- Gives an air fitting a seat on the side of a vacuum tool.
- It lies on a flat milled on a 30 mm bar, 75 mm long and 15 mm wide.
- Datum: one end of that flat. M3 threads at 6.5 and 68.5 mm, and a 4 mm air hole at 27.5 mm, all on the centre line.
- The joint round the air hole is sealed by an O-ring 8 × 1 mm. The bar's flat is plain there.
- The fitting has an M5 thread 3 mm long, a hexagon 12 mm across flats and its own gasket.
- Vacuum 0.6 bar below ambient; a light hose tugs at the fitting.
- 800 a year.

The fitting's thread decides the thickness. It is 3 mm long, and the O-ring needs a recess on the underside. At 4 mm thick, a recess 0.8 mm deep leaves 3.2 mm of M5 thread, so the fitting seats on its gasket before it can touch the bar.

The recess is 10.2 mm across and squeezes the 1 mm cord by 20%. Because the seal sits in the plate, the bar stays plain.

The plate is 74 mm long, 0.5 mm short of the flat at each end, with two 3.4 mm holes 6 mm from its ends. I make it 18 mm wide, which supports the fitting's 12 mm hexagon fully and overhangs the flat by 1.5 mm a side.

All six faces can stay as stock and saw leave them, so I saw it from 6061 flat bar, drill and tap it, counterbore the O-ring's recess with an end mill, tumble the edges and anodise it.

CAD program (CadQuery, mm):

```python
"""Port plate. X runs along the bar, and the end of the flat that is the brief's datum lies at X = 131.5; Z = 0 is the underside, which lies on the flat."""

import cadquery as cq

CLEAR = {2.5: 2.9, 3: 3.4, 4: 4.5, 6: 6.6, 8: 9}

DOWN = cq.Plane(origin=(0, 0, 0), xDir=(1, 0, 0), normal=(0, 0, -1))
PORT_PLATE = (18, 132, 206, 4)
PORT_Z = 159
PORT_SCREWS = (138, 200)
PORT_SEAL = (10.2, 0.8)

width, start, end, thick = PORT_PLATE
plate = (
    cq.Workplane("XY")
    .center((start + end) / 2, 0)
    .rect(end - start, width)
    .extrude(thick)
    .copyWorkplane(cq.Workplane(DOWN))
    .pushPoints([(z, 0) for z in PORT_SCREWS])
    .hole(CLEAR[3])
    .pushPoints([(PORT_Z, 0)])
    .cboreHole(5, *PORT_SEAL)
)

result = plate
```
